- Turns two belt pulleys together, so that both sides of a robot's sliding door move alike.
- Datum: robot's middle; x along the shaft.
- Pulleys: bore 8 mm, centred at x = ±193.5, reaching 4.3 mm further out; each has one M3 set screw.
- Drive: a gearmotor with a hollow output, x = 132 to 169, bore 8 mm with a flat 3 mm from the axis.
- Support at the other side: ball bearing, bore 8 mm, centred at x = −166.6.
- Door parts slide past at x = ±201.5.
- Fitted endways, through bearing and motor.
- Torque 0.49 N m at most; if one belt jams it takes all 51 N. 120 rpm, 5.25 turns each way.
- Pulley radius 9.55 mm; the two sides may differ by 0.2 mm. Indoors, no upkeep. 2,000 a year.

Motor, bearing and pulleys all have 8 mm bores and the shaft slides in from one end, so it is a plain 8 mm bar without shoulders. Ground stainless bar already has the fit and needs no plating, which would alter it. It is sawn to 396 mm: 0.2 mm past the pulleys' outer ends and 3.5 mm clear of the door parts. A square sawn edge would catch in the 8 mm bores or score them, so each end has a 0.5 mm chamfer, turned before the flat is milled. The flat's edges, also those at the shaft's ends, are deburred before the shaft is fitted.

A flat 3 mm from the axis runs the whole length. It matches the motor's bore, gives both set screws a seat and keeps them in line. One milling pass makes it.

If the belt far from the motor takes everything, the shaft twists by about 0.49 N m × 326 mm / (77 GPa × 330 mm⁴) = 0.006 rad. At the pulley that is 0.06 mm, well inside 0.2. The 51 N pull, 27 mm outside the bearing, bends it with 1.4 N m, some 35 MPa, before the belt's own tension is added.

CAD program (CadQuery, mm):

```python
"""Upper shaft."""

import cadquery as cq

HALF_W = 210
WALL = 3
THIN = 1.5
SHAFT_D = 8
SHAFT_FLAT = 3
DOOR_BOSS = 4

# Inner face of a door carrier's leg, which lies on the carriages.
leg_x = HALF_W - WALL - DOOR_BOSS - THIN
belt_x = leg_x - 8
half = belt_x + 4.5

shaft = (
    cq.Workplane("YZ")
    .circle(SHAFT_D / 2)
    .extrude(half, both=True)
    .edges("%CIRCLE")
    .chamfer(0.5)      # leads into the bores; the flat's edges are deburred
)
flat = (
    cq.Workplane("XY", origin=(0, 0, SHAFT_FLAT))
    .box(2 * half, 2 * SHAFT_D, SHAFT_D - SHAFT_FLAT, centered=(True, True, False))
)

result = shaft.cut(flat)
```
